A toothed belt drives the hollow input shaft of a robot's roll reducer. The driven pulley is ours to make.

- Belt: round teeth of 3 mm pitch, 9 mm wide, up to 75 N. Its middle runs 2 mm behind the shaft's end face. The motor's pulley has 30 teeth and side flanges, and the ratio is 1.5 to 1.
- Shaft: 34 mm outside, 21 mm bore, six M3 threads on a 27.5 mm circle in its end. It stands 6.5 mm out of the reducer's fixed case.
- A cable tube of 20 mm passes through and turns at another speed.
- A fixed plate stands 21 mm behind the shaft's end. Screw heads must clear it too.
- The belt is slipped on from the side at assembly.
- The shop has no machine for cutting gears.
- 300 a year.

The ratio gives 45 teeth, and an outside diameter of 42.2 mm. We cannot hob them, but this belt's teeth are round. So 45 holes of 2 mm are drilled in the end of the bar, on a 41.6 mm circle, and turning the rim opens them into grooves 1.3 mm deep. 6061-T6 drills cleanly and adds little inertia.

A recess of 34 mm, 5 mm deep, fits over the shaft and centres the pulley, whose front end stays 1.5 mm clear of the reducer's case. It leaves 2.8 mm of metal under the grooves. The pulley is 14 mm long, from 5 mm ahead of the shaft's end to 9 behind, so the 9 mm belt runs in its middle with 2.5 mm to spare each side. With 3 mm screw heads it ends 9 mm short of the plate.

Six M3 screws carry the torque, 75 N x 21.5 mm = 1.6 Nm. The 21 mm bore clears the cable tube by 0.5 mm. There are no flanges, so the belt slides on; those on the motor's pulley guide it.

CAD program (build123d, mm):

```python
"""Roll pulley. z = 0 is the end under the screw heads, 9 mm behind the shaft's end face, and z runs toward the reducer."""

import math
from collections import namedtuple
from build123d import *

def down(z, x=0, y=0):
    return Plane((x, y, z), (1, 0, 0), (0, 0, -1))


def polar(radius, angle):
    return radius * math.cos(math.radians(angle)), radius * math.sin(math.radians(angle))


def ring(circle, count, start=0):
    return [polar(circle / 2, start + 360 * k / count) for k in range(count)]


Holes = namedtuple("Holes", "face spots d depth kind")
PITCH = {3: 0.5, 4: 0.7, 5: 0.8, 6: 1, 8: 1.25, 10: 1.5, 12: 1.75, 14: 2, 16: 1.5}  # M16 is a fine thread
TAP_DRILL = {3: 2.5, 4: 3.3, 5: 4.2, 6: 5, 8: 6.8, 10: 8.5, 12: 10.2, 16: 14.5}
CLEAR = {3: 3.4, 4: 4.5, 5: 5.5, 6: 6.6, 8: 9, 10: 11, 12: 13.5, 14: 15.5}
RUN_OUT = 3  # pitches drilled beyond a blind thread
Wave = namedtuple("Wave", "flange flange_l circle count front front_l back back_l out length out_circle out_count out_screw shaft shaft_l bore")
ROLL_REDUCER = Wave(95, 8, 84, 12, 74, 10, 74, 25.5, 68, 13, 62, 12, 3, 34, 40, 21)  # hollow unit 20
BELT_PITCH = 3
Belt = namedtuple("Belt", "teeth width driven driver centres")
ROLL_BELT = Belt(64, 9, 45, 30, 39.1)
ROLL_PULLEY_L = 14
ROLL_PULLEY_RECESS = 5
ROLL_PULLEY_SPOTS = ring(27.5, 6)


def spin(profile, at=Plane.XY, mode=Mode.ADD):
    """Revolves a profile of (radius, height) points about the normal of at."""
    revolve(at * Face(Wire.make_polygon([(r, 0, z) for r, z in profile])), Axis(at.origin, at.z_dir), mode=mode)


def drill(*patterns):
    for h in patterns:
        above = 6 if h.kind == "sink" else 0.5
        past = 1 if h.kind.endswith("through") else 0
        with Locations(h.face.offset(above)), Locations(*h.spots):
            Hole(h.d / 2, h.depth + above + past)
            if h.kind == "tap":
                Hole(TAP_DRILL[h.d] / 2, h.depth + above + RUN_OUT * PITCH[h.d])
            if h.kind == "ream":
                Hole(h.d / 2 - 0.1, h.depth + above + 1)


Turned = namedtuple("Turned", "outer inner")


def stepped(*steps, breaks=(0.5, 0.5), inside=False):
    """A contour from steps (diameter, from, to), with a chamfer at each end."""
    points = [p for d, low, high in steps for p in ((d, low), (d, high))]
    way = 2 if inside else -2
    (d0, z0), (d1, z1) = points[0], points[-1]
    first = [(d0 + way * breaks[0], z0), (d0, z0 + breaks[0])] if breaks[0] else points[:1]
    last = [(d1, z1 - breaks[1]), (d1 + way * breaks[1], z1)] if breaks[1] else points[-1:]
    return first + points[1:-1] + last


def bored(*steps, breaks=(0.5, 0.5)):
    return stepped(*steps, breaks=breaks, inside=True)


def turned(shape, *patterns):
    inner = shape.inner or [(0, shape.outer[0][1]), (0, shape.outer[-1][1])]
    with BuildPart() as piece:
        spin([(d / 2, z) for d, z in shape.outer + inner[::-1]])
        drill(*patterns)
    return piece.part


def pitch_radius(teeth):
    return teeth * BELT_PITCH / (2 * math.pi)


BELT_LAND = 0.38  # from the belt's cords to the pulley's tips
ROLL_PULLEY_D = round(2 * (pitch_radius(ROLL_BELT.driven) - BELT_LAND), 1)
ROLL_PULLEY_SHAPE = Turned(stepped((ROLL_PULLEY_D, 0, ROLL_PULLEY_L), breaks=(0, 0)),
                           bored((ROLL_REDUCER.bore, 0, ROLL_PULLEY_L - ROLL_PULLEY_RECESS), (ROLL_REDUCER.shaft, ROLL_PULLEY_L - ROLL_PULLEY_RECESS, ROLL_PULLEY_L), breaks=(0.5, 0.3)))
ROLL_PULLEY_GROOVES = Holes(down(0), ring(ROLL_PULLEY_D - 0.6, ROLL_BELT.driven), 2, ROLL_PULLEY_L, "drill through")  # HTD 3M; tumbling rounds the tips, which are drawn sharp
ROLL_PULLEY_HOLES = Holes(down(0), ROLL_PULLEY_SPOTS, CLEAR[3], ROLL_PULLEY_L - ROLL_PULLEY_RECESS, "drill through")

result = turned(ROLL_PULLEY_SHAPE, ROLL_PULLEY_GROOVES, ROLL_PULLEY_HOLES)
```
